A thin crossed-roller bearing, 116 mm outside and 8 mm wide, helps carry a robot's forearm, and this ring holds its outer race in the elbow housing. The race stands 3 mm proud of the housing's nose, which is 132 mm across; its face runs from 108 to 116 mm diameter, and its width may be up to 0.12 mm under size. The bearing takes about 180 N m of tilting. In front turns a flange 125 mm across, from 9 to 20 mm ahead of the nose, which needs shelter from coolant spray. The forearm's own 130 mm flange begins at 20 mm and has a 3 mm zero notch in its rim, 10° above the horizontal on the right as seen from the front, to be matched here. 400 rings a year.

The ring must press the race and nothing else. Its recess is 2.7 mm deep where the race stands 3 mm proud, so a 0.3 mm gap to the nose remains and a narrow race is still clamped. The lip starts at 110 mm, clear of the turning inner race.

To keep the race seated under 180 N m takes about 4 × 180 / 0.112 = 6.4 kN. Between the 116 mm bearing and the 130 mm outside there are only 7 mm, which suits nothing larger than M3. Sixteen of them at 0.6 N m give about 1 kN each, 16 kN in all.

The rim runs forward as a shroud, 0.5 mm outside the turning flange, and ends 1 mm short of the forearm. Turned 6061-T6 is light and strong enough, since the lip sees about 15 MPa. Seat and lip are cut in one chucking, so they run true. A 3 mm notch in the rim marks zero.

The part in CadQuery (millimetres):

```python
"""J4 bearing retainer. It clamps the outer ring, and shrouds the roll flange. z runs forward along the forearm, with the housing's nose at z = 146; seen from the front, x points right and y up."""

import math
import cadquery as cq

CLEARANCE = {3: 3.4, 4: 4.5, 5: 5.5, 6: 6.6, 8: 9, 10: 11, 12: 13.5}
HEAD = {3: 5.5, 4: 7, 5: 8.5, 6: 10, 8: 13, 10: 16, 12: 18}  # ISO 4762


def ring(pcd, count, start=0):
    return tuple(polar(pcd / 2, start + 360 * k / count) for k in range(count))


def polar(radius, angle):
    return radius * math.cos(math.radians(angle)), radius * math.sin(math.radians(angle))


class Bolts:
    """Cap screws along z at the spots: their thread starts at the level "face", and their heads bear "grip" further on, toward "way"."""

    def __init__(self, d, length, spots, face, grip, way=1):
        self.d = d
        self.length = length
        self.spots = spots
        self.face = face
        self.grip = grip
        self.way = way

    @property
    def head(self):
        return self.face + self.way * self.grip


class Notch:
    """A round-ended notch in a rim, which runs from the level "face" toward "way"."""

    def __init__(self, radius, angle, face, way, width=6, length=6):
        self.radius = radius
        self.angle = angle
        self.face = face
        self.way = way
        self.width = width
        self.length = length


NOSE_FACE = 146
ROLL_FLANGE_END = 166
ROLL_BEARING_D = 116
ROLL_BEARING_WIDTH = 8
ROLL_BEARING_AT = 141
ROLL_BEARING_LIP = 110
ROLL_FLANGE_D = 125
ROLL_HUB_END = 155
ROLL_GAP = 1
ROLL_BEARING_END = ROLL_BEARING_AT + ROLL_BEARING_WIDTH
RETAINER_GAP = 0.3  # the retainer stands clear of the nose and bears on the outer ring alone; its screws are tightened crosswise to 0.6 N m
TUBE_FLANGE_D = 130
J4_ZERO = 10
J4_NOTCH = Notch(65.5, J4_ZERO, ROLL_FLANGE_END - ROLL_GAP, -1, 3, 12)
RETAINER_BOLTS = Bolts(3, 12, ring(122, 16), NOSE_FACE, 4.5)


def notch(mark):
    return (
        cq.Workplane("XY", origin=(mark.radius + 1.5 * mark.width, 0, mark.face - mark.way))
        .rect(4 * mark.width, mark.width)
        .extrude(mark.way * (mark.length + 1))
        .edges("|Z")
        .fillet(mark.width / 2 - 0.01)
        .rotate((0, 0, 0), (0, 0, 1), mark.angle)
    )


RETAINER_FOOT, RETAINER_LIP, RETAINER_END = NOSE_FACE + RETAINER_GAP, ROLL_HUB_END - ROLL_GAP, ROLL_FLANGE_END - ROLL_GAP
RETAINER = [
    (ROLL_BEARING_D / 2, RETAINER_FOOT),
    (TUBE_FLANGE_D / 2, RETAINER_FOOT),
    (TUBE_FLANGE_D / 2, RETAINER_END),
    ((ROLL_FLANGE_D + ROLL_GAP) / 2, RETAINER_END),
    ((ROLL_FLANGE_D + ROLL_GAP) / 2, RETAINER_LIP),
    (ROLL_BEARING_LIP / 2, RETAINER_LIP),
    (ROLL_BEARING_LIP / 2, ROLL_BEARING_END),
    (ROLL_BEARING_D / 2, ROLL_BEARING_END),
]

# the turned ring, with a chamfer on each outside corner
part = (
    cq.Workplane("XZ")
    .polyline(RETAINER)
    .close()
    .revolve(360, (0, 0, 0), (0, 1, 0))
    .edges("<Z or >Z")
    .chamfer(0.3)
    .edges(cq.selectors.RadiusNthSelector(0))
    .chamfer(0.3)
)

# screw holes, with room for the heads
part = (
    part.copyWorkplane(cq.Workplane("XY", origin=(0, 0, RETAINER_END)))
    .pushPoints(RETAINER_BOLTS.spots)
    .cboreHole(CLEARANCE[RETAINER_BOLTS.d], HEAD[RETAINER_BOLTS.d] + 0.5, RETAINER_END - RETAINER_BOLTS.head)
)

result = part.cut(notch(J4_NOTCH))
```
